A tool magazine's aluminium disc turns upright on rollers. Two fixed polyethylene strips behind it stop it from tipping backward. The disc needs a running face for them.

Radii are from the disc's axis.

- Strips: they touch between radii 252 and 292 mm, one at the top and one at the bottom.
- Disc: a turned seat that starts at its bore, radius 248, with six M5 threads on a 310 mm radius, equally spaced. The bore must stay open.
- The strips' faces lie 3.14 mm behind that seat. The running face should leave 0.1 mm of play to them all the way round.
- Load: 24 tools of 18 kg, centred 345 mm behind the rollers, press on the upper strip with up to 4,238 N x 0.345/0.433 = 3.4 kN.
- A fixed plate stands 9 mm behind the seat.
- Coolant mist and fine chips reach it.
- 300 a year.

Chips that bed into polyethylene would score bare aluminium, so a steel ring takes the rubbing. The disc's seat backs it, and mild steel is strong enough.

Its thickness is what matters. The seat and the strips' faces are 3.14 mm apart, so 3.04 mm leaves the 0.1 mm of play. Rolled sheet is neither flat nor even enough for that. The ring is laser-cut from 3.42 mm stock and ground on both faces, then zinc plated against the mist.

In radius it runs from 248 to 320 mm. That gives the strips 4 mm to spare at the inside and leaves room for the screws outside their path. On the 310 mm radius, low button heads of 9.5 mm diameter stay 13 mm clear of the strips. They can therefore stand on the surface, and the thin ring needs no countersinks. The heads rise 2.75 mm, to about 5.8 mm above the seat, short of the fixed plate at 9 mm.

The part in build123d (millimetres):

```python
"""Ring plate."""

from functools import cache
from math import cos, radians, sin
from build123d import *

UP = (0, 0, 1)
RIGHT = (1, 0, 0)
BACK = (0, 1, 0)
CUT = Mode.SUBTRACT


def polar(r, angle, centre=(0, 0)):
    return centre[0] + r * cos(radians(angle)), centre[1] + r * sin(radians(angle))


def bolt_circle(d, count, start=0, centre=(0, 0)):
    return [polar(d / 2, start + 360 * k / count, centre) for k in range(count)]


CLEARANCE = {3: 3.4, 4: 4.5, 5: 5.5, 6: 6.6, 8: 9, 10: 11, 12: 13.5, 16: 17.5}
SHEET = 3.04
DISC_BORE_R = 245
DISC_STOCK = 3
RING_PLATE_R = (DISC_BORE_R + DISC_STOCK, 320)
RING_PLATE_SCREWS = bolt_circle(620, 6, 30)


def facing(at, way):
    """A place whose z axis points this way."""
    return Plane(at, x_dir=RIGHT if abs(way[0]) < 1e-6 else BACK if abs(way[1]) < 1e-6 else UP, z_dir=way).location


def facings(points, way):
    """Places at these points; way is one for all, or a list with one for each."""
    return Locations(*map(facing, points, way if isinstance(way, list) else [way] * len(points)))


def on_z(z, points, centre=(0, 0)):
    return [(centre[0] + x, centre[1] + y, z) for x, y in points]


def annulus(inner, outer):
    Circle(outer)
    Circle(inner, mode=CUT)


def bosses(points, way, d, length, mode=Mode.ADD):
    with facings(points, way):
        Cylinder(d / 2, length, align=(Align.CENTER, Align.CENTER, Align.MIN), mode=mode)


def holes(points, way, d, depth):
    bosses(points, way, d, depth, CUT)


@cache
def make_ring_plate():
    with BuildPart() as plate:
        with BuildSketch():
            annulus(*RING_PLATE_R)
        extrude(amount=SHEET)
        holes(on_z(0, RING_PLATE_SCREWS), UP, CLEARANCE[5], SHEET)
    return plate.part


result = make_ring_plate()
```
